Three aerials at the tail of a micro quadcopter need a home: 500 a year, and it will be crashed on.

It rides on two nylon hexagon posts, 4 mm across flats and 4.62 mm across corners, at y = ±8 from the datum midway between them. The posts may be turned to any angle. They run 22 mm between two decks, and the upper deck reaches 3.5 mm aft of the datum. In the middle of its rear edge is a V-shaped notch, 9 mm wide at the mouth, which runs in to 1.3 mm forward of the datum and leaves room for a tube. Pilots slide the holder up and down by hand, at least 10 mm, and it must stay where it's left.

The video antenna has a 4 mm stem and a 1.1 mm lead with a plug on its end, so the lead can't be threaded through a hole. The two receiver aerials sit in 3 mm straws, with thin wires coming from below. All three point up and aft, the straws at least 50° apart. Soft filament can't be printed here, and tooling must suit the volume.

Soft TPU can grip the posts and bend in a crash, so the holder is one moulding. Its sleeves are 10 mm high, which leaves 12 mm of travel between the decks.

Each sleeve is bored 4.7 mm, with a 4.4 mm band, 2 mm long, at half height. The band squeezes the post's corners at any angle.

The middle tube rises at 45° and is bored 4 mm. A 1.4 mm slit lets the lead in sideways, and a waist takes a cable tie. The outer tubes rise at 47° and splay 45° each way, which sets the straws 58° apart. Each grips its straw in a 2.9 mm bore, 6 mm deep, with a 2 mm hole below for the wire.

The tubes lean three ways. Slides for them would cost too much at 500 a year, so they are drilled afterwards in a jig. Both grips are to be tested.

The part in CadQuery (millimetres):

```python
"""Antenna holder."""

import math
import cadquery as cq

LEAD_IN, EDGE_BREAK = 0.3, 0.2
REAR_POST = (40.9, 8)
HOLDER_H = 10
SLEEVE_AF = 6.4
SLEEVE_BORE, SLEEVE_BAND_D, SLEEVE_BAND_L, SLEEVE_LEAD_L = 4.7, 4.4, 2, 0.6
BRIDGE_X = -2.2
BRIDGE_HALF = [(2.6, 0, 0), (2.6, 2.6, 1.5), (BRIDGE_X, 3.6, 0), (BRIDGE_X, 6, 0), (3.5, 7, 0), (3.5, 4.4, 1), (6, 2.8, 0), (6, 0, 0)]
STAY_Y, STAY_T = 7.2, 1.7  # web from each sleeve to its receiver tube
STAY_PROFILE = [(2.4, 0), (4, 0), (8.6, HOLDER_H), (2.4, HOLDER_H)]
VIDEO_MOUTH, VIDEO_RISE = (11.8, 0, 13.7), 45
VIDEO_D, VIDEO_BORE, VIDEO_SLIT = 8.2, 4, 1.4  # the slit lets the aerial's coaxial lead in
WAIST_AT, WAIST_R, WAIST_DEPTH, WAIST_SHIFT = 4.2, 2.5, 0.7, 0.4  # for a cable tie; it fades toward the slit
RECEIVER_MOUTH, RECEIVER_RISE, RECEIVER_SPLAY = (11.1, 10.9, 12), 47, 45
MOUTH_R = 0.5
RECEIVER_D, RECEIVER_BORE, RECEIVER_BORE_L = 5.6, 2.9, 6  # stretches over a 3 mm aerial straw
AERIAL_WIRE_HOLE_D = 2  # leads the receiver's wire into the straw from below


def mouth_plane(mouth, rise, splay, side=1):
    """The plane of a tube's mouth; its z runs down the tube and its x is level."""
    up, out = math.radians(rise), math.radians(side * splay)
    axis = cq.Vector(math.cos(up) * math.cos(out), math.cos(up) * math.sin(out), math.sin(up))
    return cq.Plane(
        origin=(mouth[0], side * mouth[1], mouth[2]),
        xDir=(-math.sin(out), math.cos(out), 0),
        normal=axis * -1,
    )


def stub(diameter, length):
    """A tube before it is bored, with its rounded mouth at z = 0."""
    return cq.Workplane().circle(diameter / 2).extrude(length).faces("<Z").edges().fillet(MOUTH_R)


def turned(steps):
    """A round body about z, from its (diameter, z) steps."""
    profile = [(0, steps[0][1]), *[(d / 2, z) for d, z in steps], (0, steps[-1][1])]
    return cq.Workplane("XZ").polyline(profile).close().revolve(360, (0, 0, 0), (0, 1, 0))


def sleeve_bore():
    band_z = (HOLDER_H - SLEEVE_BAND_L) / 2
    lower = [(SLEEVE_BORE + 2 * EDGE_BREAK, 0), (SLEEVE_BORE, LEAD_IN), (SLEEVE_BORE, band_z - SLEEVE_LEAD_L), (SLEEVE_BAND_D, band_z)]
    return turned(lower + [(d, HOLDER_H - z) for d, z in reversed(lower)])


def bridge():
    """The bridge between the sleeves, with a radius at its marked corners."""
    half = cq.Workplane().polyline([(x, y) for x, y, _ in BRIDGE_HALF]).close().extrude(HOLDER_H)
    for x, y, r in BRIDGE_HALF:
        if r:
            half = half.edges(cq.selectors.NearestToPointSelector((x, y, HOLDER_H / 2))).fillet(r)
    return half.mirror("XZ", union=True)


VIDEO_PLANE = mouth_plane(VIDEO_MOUTH, VIDEO_RISE, 0)
RECEIVER_PLANES = [mouth_plane(RECEIVER_MOUTH, RECEIVER_RISE, RECEIVER_SPLAY, side) for side in (-1, 1)]
TUBE_L = 2 * VIDEO_MOUTH[2]  # reaches past the holder's foot
SLEEVES = [(0, side * REAR_POST[1]) for side in (-1, 1)]


def holder_blank():
    """The antenna holder as moulded, before its tubes are bored."""
    waist = cq.Solid.makeTorus(
        VIDEO_D / 2 + WAIST_R - WAIST_DEPTH,
        WAIST_R,
        VIDEO_PLANE.toWorldCoords((0, -WAIST_SHIFT, WAIST_AT)),
        VIDEO_PLANE.zDir,
    )
    holder = cq.Workplane(obj=stub(VIDEO_D, TUBE_L).val().moved(VIDEO_PLANE.location)).cut(waist)
    for plane in RECEIVER_PLANES:
        holder = holder.union(stub(RECEIVER_D, TUBE_L).val().moved(plane.location))
    # only what is above the foot and in front of the bridge's back stays
    holder = holder.intersect(
        cq.Workplane(origin=(BRIDGE_X, 0, 0)).box(TUBE_L, 2 * TUBE_L, TUBE_L, centered=(False, True, False))
    )
    holder = holder.union(bridge())
    holder = holder.union(
        cq.Workplane().pushPoints(SLEEVES).polygon(6, SLEEVE_AF / math.cos(math.pi / 6)).extrude(HOLDER_H)
    )
    for y in (-STAY_Y, STAY_Y):
        stay = cq.Workplane("XZ", origin=(0, y, 0)).polyline(STAY_PROFILE).close().extrude(STAY_T / 2, both=True)
        holder = holder.union(stay)
    for x, y in SLEEVES:
        holder = holder.cut(sleeve_bore().translate((x, y, 0)))
    slit = cq.Workplane(VIDEO_PLANE).center(0, -VIDEO_D / 2).rect(VIDEO_SLIT, VIDEO_D).extrude(TUBE_L)
    return holder.cut(slit)


holder = holder_blank().cut(cq.Workplane(VIDEO_PLANE).circle(VIDEO_BORE / 2).extrude(TUBE_L))
receiver_bore = turned([
    (RECEIVER_BORE + 2 * LEAD_IN, 0),
    (RECEIVER_BORE, LEAD_IN),
    (RECEIVER_BORE, RECEIVER_BORE_L),
    (AERIAL_WIRE_HOLE_D, RECEIVER_BORE_L),
    (AERIAL_WIRE_HOLE_D, TUBE_L),
])
for plane in RECEIVER_PLANES:
    holder = holder.cut(receiver_bore.val().moved(plane.location))

result = holder
```
